- Stores turning momentum, so that a satellite can hold its cameras on the Earth.
- Needed: at least 55 N m s at 3000 rpm.
- It is pressed on a shaft of 30.05 mm, against a shoulder of 36 mm that lies 8 mm below the wheel's middle plane. The seat is 17 mm long.
- The housing leaves a radius of 142 mm and 34 mm to each side of the middle plane. Nearer the shaft the room grows to 46 mm.
- Motor torque is 0.2 N m.
- Launch brings 8 g in any direction.
- It runs in dry nitrogen beside cameras, so balance grade G1 is required.
- 16 a year.

Momentum in a small housing calls for heavy metal far out. The rim runs from a radius of 106 to 137 mm and is 60 mm high, which leaves 5 mm beside it and 4 mm above and below. In steel the wheel weighs about 16 kg and has 0.2 kg m², so it stores 0.2 × 314 = 63 N m s. In aluminium the same shape would store 22.

A solid web, 16 mm thick, joins rim and bore. It widens to the rim over a short slope, which avoids a sharp corner. Speed is no danger: at 43 m/s the rim sees about 15 MPa.

The wheel is turned all over from 42CrMo4 bar, so it starts nearly balanced. Grade G1 at this speed allows an offset of only 3 µm, less than a press fit can promise. It is therefore balanced on its own shaft, in two planes. The 30 mm bore gives 0.05 mm of press.

The model, in FreeCAD:

```python
"""Flywheel."""

import FreeCAD as App
import Part
from FreeCAD import Vector

FLYWHEEL = [(15, -8, 0.5), (100, -8), (106, -30), (137, -30, 1), (137, 30, 1), (106, 30), (100, 8), (15, 8, 0.5)]


def broken(points):
    """The outline with its chamfers cut."""
    out = []
    for before, here, after in zip([points[-1], *points], points, [*points[1:], points[0]]):
        corner = Vector(here[0], 0, here[1])
        if len(here) > 2:
            for p in (before, after):
                out.append(corner + (Vector(p[0], 0, p[1]) - corner).normalize() * here[2])
        else:
            out.append(corner)
    return out


def section_of(points):
    outline = broken(points)
    return Part.Face(Part.makePolygon(outline + [outline[0]]))


points = FLYWHEEL

result = section_of(points).revolve(Vector(0, 0, 0), Vector(0, 0, 1), 360)
Part.show(result)
```
